Please draw the part that holds a belt motor on top of a sampler's arm. The arm is an open aluminium channel, and the belt runs inside it.

Datum: the motor's axis, and z = 0 at the channel's upper rim; x points away from the belt's far end. The channel's walls are 6 mm thick, with their middles at y −22.5 and 28.5. Each has M3 threads, 7 mm deep, at x −26 and 27.

The motor is 42.3 square and 40 long, and stands shaft down. It has a pilot 22 across and 2 high, and four M3 threads, 4.5 deep, on a 31 mm square. A pulley 16.2 across runs at z −6.5. The belt is tensioned at its other end and pulls up to 45 N.

A lid on the channel ends at x −32. A cover surrounds everything, with walls 35 mm from the axis or more and its roof at z 50. 300 a year.

The motor sits above the rim and its pulley below it, so a flat plate bridging the two walls is all that is needed. It is laser cut from 3 mm steel, tumbled and zinc plated, with no bend and no thread.

Its size is 63 by 60 mm. The front edge stops 1 mm short of the lid. The four rim screws lie outside the motor's body, with at least 2 mm between their heads and the motor, so the plate comes off with the motor on it.

The 3 mm thickness lets M3 × 6 screws enter the motor by 3 mm of its 4.5. Plate and motor end at 43 mm, 7 below the roof.

The pilot's hole is 22.4 mm and the screw holes are 3.4. They need not be slots, because the belt is tensioned elsewhere and takes up the few tenths of play.

The part in build123d (millimetres):

```python
"""Arm motor plate. The motor's axis, the brief's datum, stands at x = 254, y = 54 here; z = 0 is the channel's rim."""

import math
from build123d import *

ARM_RIGHT = 28.5
ARM_LEFT = 85.5
ARM_WALL = 6
ARM_BELT_Y = 54
ARM_MOTOR_X = 254
ARM_PLATE, ARM_PLATE_T, ARM_PLATE_SCREWS = (223, 286), 3, (228, 281)
CLEAR = {2.5: 2.9, 3: 3.4, 4: 4.5, 5: 5.5}
NEMA = {17: (42.3, 31, 3, 4.5), 11: (28, 23, 2.5, 2.5)}  # side, pitch of the holes, their thread and its depth
NEMA_PILOT = 22
UP = (0, 0, 1)
RIGHT = (1, 0, 0)
BACK = (0, 1, 0)
LOW = (Align.CENTER, Align.CENTER, Align.MIN)
CUT = Mode.SUBTRACT


def grid(along, across, x=0, y=0):
    return [(x + i * along / 2, y + k * across / 2) for i in (-1, 1) for k in (-1, 1)]


def level(spots, z):
    return [(x, y, z) for x, y in spots]


def facing(origin, normal, x=None):
    return Location(Plane(origin, x_dir=x, z_dir=normal))


def outline(*corners):
    """A face through corners (x, y) or (x, y, radius)."""
    spots, ends = [Vector(c[0], c[1]) for c in corners], []
    for k, corner in enumerate(corners):
        p, r = spots[k], corner[2] if len(corner) > 2 else 0
        a, b = (spots[k - 1] - p).normalized(), (spots[(k + 1) % len(spots)] - p).normalized()
        half = math.radians(a.get_angle(b)) / 2
        ends.append((p + a * r / math.tan(half), p + (a + b).normalized() * (r / math.sin(half) - r), p + b * r / math.tan(half)) if r else (p,))
    edges = [Edge.make_three_point_arc(*e) for e in ends if len(e) == 3]
    edges += [Edge.make_line(p[-1], q[0]) for p, q in zip(ends, ends[1:] + ends[:1]) if (p[-1] - q[0]).length > 1e-6]
    return Face(Wire.combine(edges)[0])


def rect(x0, y0, x1, y1, r=0):
    return outline((x0, y0, r), (x1, y0, r), (x1, y1, r), (x0, y1, r))


def along(axis, face, start, end, mode=Mode.ADD):
    """Extrudes a sketch from start to end along "x" (drawn in y, z), "y" (in x, z) or "z" (in x, y)."""
    plane, way = {"x": (Plane.YZ.offset(start), RIGHT), "y": (Plane.XZ.offset(-start), BACK), "z": (Plane.XY.offset(start), UP)}[axis]
    extrude(plane * face, amount=end - start, dir=way, mode=mode)


def rods(spots, way, d, length, mode=Mode.ADD):
    with Locations(*[facing(p, way) for p in spots]):
        Cylinder(d / 2, length, align=LOW, mode=mode)


def holes(spots, way, d, depth):
    rods(spots, way, d, depth, CUT)


ARM_WALLS = (ARM_RIGHT + ARM_WALL / 2, ARM_LEFT - ARM_WALL / 2)

with BuildPart() as plate:
    along("z", rect(ARM_PLATE[0], ARM_RIGHT - 1.5, ARM_PLATE[1], ARM_LEFT + 1.5, 3), 0, ARM_PLATE_T)
    holes([(ARM_MOTOR_X, ARM_BELT_Y, 0)], UP, NEMA_PILOT + 0.4, ARM_PLATE_T)  # NEMA 17
    holes(level(grid(NEMA[17][1], NEMA[17][1], ARM_MOTOR_X, ARM_BELT_Y) + [(x, y) for x in ARM_PLATE_SCREWS for y in ARM_WALLS], 0), UP, CLEAR[3], ARM_PLATE_T)

result = plate.part
```
